Two uprights of a small milling machine stand 394 mm apart. Design the plate that ties them together and carries the electronics on its back.

Datum: middle of the plate's front face, x to the right, y to the rear. Four M5 screws come through each upright at y = 5, z = ±19 and ±57. A drive pushes one upright along x with up to 310 N. Its motor plug, at the right end and z = 2, must be reached by a finger from behind.

Behind the plate go two boards on M3 standoffs, at x = -130, -55, 20, 40 and 120, z = ±45. Their cover has M3 standoffs at x = -145 and 135, z = ±54, and a gasket 136 mm high. The boards give off 12 W; soft pads behind their three stepper drivers touch the plate. A cable chain lies on the top edge, at z = 70, with M3 screws at x = 165 and 177.

In front, a carriage passes at y = -16 and must be stopped at x = -164, at z = -58, against 310 N. A switch on the front has M3 screws at x = 172 and 182, z = 37, and a lead with a 12 mm plug way. Stay above z = -95. We build 1,000 a year.

One milled 6061 plate can be brace, board carrier and heat sink. It is 394 x 140 x 10 mm. The height takes the 136 mm gasket with 2 mm to spare at each edge. The thickness comes from the M5 threads in the ends, which keep 2.5 mm of metal on either side. Ends and top edge are tapped in a jig.

The carriage's stop is an 8 mm pin in a reamed through hole at x = -168, so that its side meets the carriage at -164. With 8 mm of the pin held and 310 N acting 18 mm ahead of the plate, the pressure in the hole peaks at about 85 MPa, which 6061-T6 carries.

A notch 19 mm long and 24 high, open at the right end, lets a finger reach the motor's plug. The switch's threads go right through, and a 12 mm hole at x = 157 passes its lead to the back.

The model, in CadQuery:

```python
"""Bridge plate."""

import cadquery as cq

BOTH = (-1, 1)
PITCH = {3: 0.5, 4: 0.7, 5: 0.8, 6: 1.0}
DRILL_POINT = 0.3  # length of a 118 degree point, in diameters

WIDTH = 445
SIDE_T = 13
HALF_IN = WIDTH / 2 - SIDE_T
PLATE_T = 12.5
HALF_SPAN = HALF_IN - PLATE_T  # half the distance between the uprights
TABLE_X = 7
CARRIAGE_X = 13
BRIDGE_Z = 260
SPINDLE_OFFSET = 5
CUT_XY = 203
OVERTRAVEL = 2.5  # from the cutting room to a stop
SWITCH_SCREWS = (8, 18)
STOP_PIN = (8, 28)
TIGHT = 0.01  # the hole that keeps a pin is reamed this much under size
PLUG_WAY = 12
BACK_T = 10
BACK_Z = 258
BACK_H = 140
BACK_SCREW_Z = (-57, -19, 19, 57)
CARRIAGE_W = 124
CW = CARRIAGE_W / 2
END_PIN_PROUD = 4
X_RANGE = (TABLE_X - CUT_XY / 2 - OVERTRAVEL - SPINDLE_OFFSET - CARRIAGE_X, HALF_SPAN - CW - END_PIN_PROUD - CARRIAGE_X)  # the carriage's travel to either side of CARRIAGE_X, stop to stop
CHAIN_START = 148
ANCHOR_SCREWS = (17, 29)
BOARD_H = 100
BOARD_MARGIN = 5
CONTROLLER_W, CONTROLLER_X, DRIVER_W, DRIVER_X = 160, -55, 90, 80
COVER_L = 300
COVER_X = -5
COVER_H = 130
X_SWITCH, X_LEAD = (190, 37), 157
X_STOP_X = CARRIAGE_X + X_RANGE[0] - CW - STOP_PIN[0] / 2

# Points on the back face are (z, x), as the ZX plane has them
CONTROLLER_HOLES = [(s * (BOARD_H / 2 - BOARD_MARGIN), CONTROLLER_X + k * (CONTROLLER_W / 2 - BOARD_MARGIN)) for k in (-1, 0, 1) for s in BOTH]
DRIVER_HOLES = [(s * (BOARD_H / 2 - BOARD_MARGIN), DRIVER_X + k * (DRIVER_W / 2 - BOARD_MARGIN)) for k in BOTH for s in BOTH]
COVER_HOLES = [(b * (COVER_H / 2 - 11), COVER_X + a * (COVER_L / 2 - 10)) for a in BOTH for b in BOTH]


def tap(part, face, points, size, depth):
    """Cuts blind tapped holes into part at points of the workplane face."""
    drill = size - PITCH[size]
    full = depth + 3 * PITCH[size]
    tool = (
        cq.Workplane("XZ")
        .polyline([
            (0, 0),
            (size / 2, 0),
            (size / 2, -depth),
            (drill / 2, -depth),
            (drill / 2, -full),
            (0, -full - DRILL_POINT * drill),
        ])
        .close()
        .revolve(360, (0, 0, 0), (0, 1, 0))
        .val()
    )
    return part.copyWorkplane(face).pushPoints(points).cutEach(lambda loc: tool.moved(loc), True)


part = cq.Workplane("XY").box(2 * HALF_SPAN, BACK_T, BACK_H, centered=(True, False, True))

# a finger reaches the X motor's socket from behind
plug_way = (
    cq.Workplane("XY", origin=(HALF_SPAN - 19, -1, BRIDGE_Z - BACK_Z - 12))
    .box(27, BACK_T + 1, 24, centered=False)
    .edges("|Y")
    .fillet(5.5)
)
part = part.cut(plug_way)

# left end, right end
part = tap(part, cq.Workplane("ZY", origin=(-HALF_SPAN, 0, 0)), [(z, BACK_T / 2) for z in BACK_SCREW_Z], 5, 11)
part = tap(part, cq.Workplane("YZ", origin=(HALF_SPAN, 0, 0)), [(BACK_T / 2, z) for z in BACK_SCREW_Z], 5, 11)

# chain
part = tap(part, cq.Workplane("XY", origin=(0, 0, BACK_H / 2)), [(CHAIN_START + x, BACK_T / 2) for x in ANCHOR_SCREWS], 3, 9)

# boards and cover
part = tap(part, cq.Workplane("ZX", origin=(0, BACK_T, 0)), CONTROLLER_HOLES + DRIVER_HOLES + COVER_HOLES, 3, 6)

# switch, switch lead and stop pin
through = (
    cq.Workplane("XZ", origin=(0, BACK_T, 0))
    .pushPoints([(X_SWITCH[0] - x, X_SWITCH[1]) for x in SWITCH_SCREWS])
    .circle(3 / 2)
    .extrude(BACK_T)
    .pushPoints([(X_LEAD, X_SWITCH[1])])
    .circle(PLUG_WAY / 2)
    .extrude(BACK_T)
    .pushPoints([(X_STOP_X, -58)])
    .circle((STOP_PIN[0] - TIGHT) / 2)
    .extrude(BACK_T)
)

result = part.cut(through)
```
